Three of these hold a stack of plastic switch housings together, so we need 30,000 a year. From the seat of the nut at the left end to the washer's outer face at the right end the stack measures 157.8 mm. The bores are 4.4 mm throughout.

The nut is an M4 lock nut, 5 mm high with its nylon ring. It lies in a hexagonal trap, 11 mm deep from the left face, and the rod must stay well inside that trap because it has to remain insulated from the side. It is tightened from the right, over a 9 mm washer. M5 mounting screws stand 9.5 mm out from the stack's right face, and a driver has to reach them past whatever sticks out there. The pull is limited to about 1 kN, since the plastic creeps. Dry cabinet.

At this length a turned rod would waste most of its bar, so it is headed from 3.55 mm wire in 23MnB4, with a rolled M4 thread and zinc plate. The wire is the blank size for the thread, so the shank stays thinner than the thread and passes the bores freely.

The rod is 165 mm long under the head. It goes 7.2 mm past the nut's seat: 5 through the nut and 2.2 beyond, which leaves 3.8 mm to the mouth of the trap. The thread is 14 mm long, so it runs on 6.8 mm inside the seat for take-up.

The head is only 2.6 mm high and 7 mm across, with a 2.5 mm hex socket. With a 0.8 mm washer it stands 3.4 mm out and leaves 6.1 mm to the axis of the mounting screws. At 1 kN the shank of 9.9 mm² carries 101 MPa.

CAD program (OpenSCAD, mm):

```openscad
// Tie rod. A long screw, whose low head leaves the way to the fixing screws free.

$fn = 96;

eps = 0.01;

TIE_D = 4;
TIE_L = 165;
TIE_WIRE = 3.55;
TIE_THREAD = 14;
TIE_SOCKET = [2.5, 1.6];  // ISO 2936 key: across flats, deep
TIE_HEAD = [
    [TIE_WIRE / 2, -0.2],
    [TIE_WIRE / 2 + 0.2, 0],
    [3.5, 0],
    [3.5, 2],
    [2.9, 2.6],
    [0, 2.6]
];

module hex_socket(across_flats, deep) {
    translate([0, 0, -deep])
        cylinder(r = across_flats / 2 / cos(30), h = deep + eps, $fn = 6);
}

module rod() {
    difference() {
        rotate_extrude()
            polygon(concat(
                [
                    [0, -TIE_L],
                    [TIE_D / 2, -TIE_L],
                    [TIE_D / 2, TIE_THREAD - TIE_L],
                    [TIE_WIRE / 2, TIE_THREAD - TIE_L]
                ],
                TIE_HEAD
            ));
        translate([0, 0, TIE_HEAD[len(TIE_HEAD) - 1][1]])
            hex_socket(TIE_SOCKET[0], TIE_SOCKET[1]);
    }
}

rod();
```
